- Cap for one end of one stator tooth in a servo motor. It carries the coil where it turns round the steel, and keeps it from slipping off inward or outward.
- Needed: 240,000 a year, twelve to a motor.
- Datum: end of the steel stack, z = 0; radii from the motor axis.
- Tooth: 2.4 mm wide between radii 10.1 and 15.65 mm. Twelve teeth at 30°; stator bore 19 mm.
- Film liners, 0.15 mm thick, cover both flanks, turn sideways from there along the tooth's tip (radii 10.1 to 10.25 mm) and the yoke (15.5 to 15.65 mm), and stand 2.3 mm past the steel.
- Coil: 0.35 mm insulated wire, built up 1.87 mm high in six layers.
- Room: a shield bored to 33.7 mm outside, a bearing at z = 5.8.
- The coil is fed from a 230 V drive, runs above 105 °C, and is impregnated with resin and cured.

The coil needs a rounded saddle between two walls, in a material that stands heat and resin cure. PPS with 40% glass does, and it fills thin walls. Everything rises from the face on the stack, so the mould parts there.

The saddle is as wide as the tooth and 2.7 mm high. Its 0.4 mm corner radius begins at 2.3 mm, level with the liners' ends, so the wire passes from film to plastic without a sharp edge. The liners also locate the cap sideways, which saves a peg hole in the tooth's flux path.

The coil tops out at 2.7 + 1.87 = 4.57 mm; the cheeks are 5 mm high and still clear the bearing. The inner cheek is 3.6 mm wide. The outer one is 8.2 mm wide, just under the 8.39 mm that each tooth has at that radius, and is rounded to a 33.5 mm circle to fit the shield.

The part in build123d (millimetres):

```python
"""End insulator."""

from build123d import *

STATOR_BORE = 19
TOOTH_W = 2.4
TIP_AT = 10.1
YOKE_AT = 15.65
LINER_T = 0.15
LINER_LAP = 2.3
SADDLE_R = 0.4
INSULATOR_H = 5
CHEEK_DRAFT = 0.5
SADDLE_H = LINER_LAP + SADDLE_R
INNER_CHEEK_W, OUTER_CHEEK_W, RIM_D = 3.6, 8.2, 33.5
outer_height = INSULATOR_H

with BuildPart() as part:
    with BuildPart() as inner:
        with BuildSketch():
            Rectangle(TIP_AT, INNER_CHEEK_W, align=(Align.MIN, Align.CENTER))
            Rectangle(TIP_AT + LINER_T, TOOTH_W, align=(Align.MIN, Align.CENTER))
            Circle(STATOR_BORE / 2, mode=Mode.SUBTRACT)
        extrude(amount=INSULATOR_H)
        draft(inner.faces().filter_by(Axis.Z, reverse=True), Plane.XY, CHEEK_DRAFT)
    with BuildPart() as outer:
        with BuildSketch():
            with Locations((YOKE_AT, 0)):
                Rectangle(RIM_D, OUTER_CHEEK_W, align=(Align.MIN, Align.CENTER))
            Circle(RIM_D / 2, mode=Mode.INTERSECT)
        extrude(amount=outer_height)
        draft(outer.faces().filter_by(Axis.Z, reverse=True), Plane.XY, CHEEK_DRAFT)
    with BuildSketch(Plane.YZ.offset(TIP_AT - 0.1)) as saddle:
        Rectangle(TOOTH_W, SADDLE_H, align=(Align.CENTER, Align.MIN))
        fillet(saddle.vertices().group_by(Axis.Y)[-1], SADDLE_R)
    extrude(amount=YOKE_AT - TIP_AT + 0.2)

result = part.part
```
